- Keeps dust and hair out of a sintered bush, where a vertical brush shaft leaves its gear case just above the floor.
- Datum: the flat lower end of the case's boss, measured downward on the shaft's axis.
- Boss end: a ring from 9 to 14.5 mm in diameter, to which the seal may be fixed.
- Shaft: 7.9 mm in diameter down to 1.6 mm, turning at 170 rpm.
- The brush's hub turns with the shaft; its top is at 1.8 mm and must not rub.
- The opening in the floor round it is 15 mm across.
- Friction must be small, as the drive gives only 0.04 N m.
- 300,000 a year, two in each robot.

The shaft's surface moves at only 0.07 m/s, so a soft rubbing ring does the job and a moulded lip seal would be wasted money. Felt catches fine dust and follows a shaft that runs slightly out of true.

I cut it from sheet on a steel-rule die. The bore is 7.6 mm, 0.3 mm under the shaft, so it touches all round with a light grip. The outside is 14.4 mm, which covers the boss's end for gluing and passes the floor opening with 0.3 mm a side. Sheet 1.5 mm thick leaves 0.3 mm above the turning hub and stays wholly on the shaft's round part. There is nothing else to shape, and both faces are alike, so it cannot be fitted the wrong way up.

The part in build123d (millimetres):

```python
"""Felt washer."""

from build123d import *

ADD = Mode.ADD
CUT = Mode.SUBTRACT
UP = (Align.CENTER, Align.CENTER, Align.MIN)
JOURNAL_D = 8


def rods(points, d, z0, z1, mode=ADD):
    with Locations(*[(x, y, min(z0, z1)) for x, y in points]):
        return Cylinder(d / 2, abs(z1 - z0), align=UP, mode=mode)


def holes(points, d, z0, z1):
    return rods(points, d, z0, z1, CUT)


O = [(0, 0)]

with BuildPart() as p:
    rods(O, 14.4, 0, 1.5)
    holes(O, JOURNAL_D - 0.4, 0, 1.5)

result = p.part
```
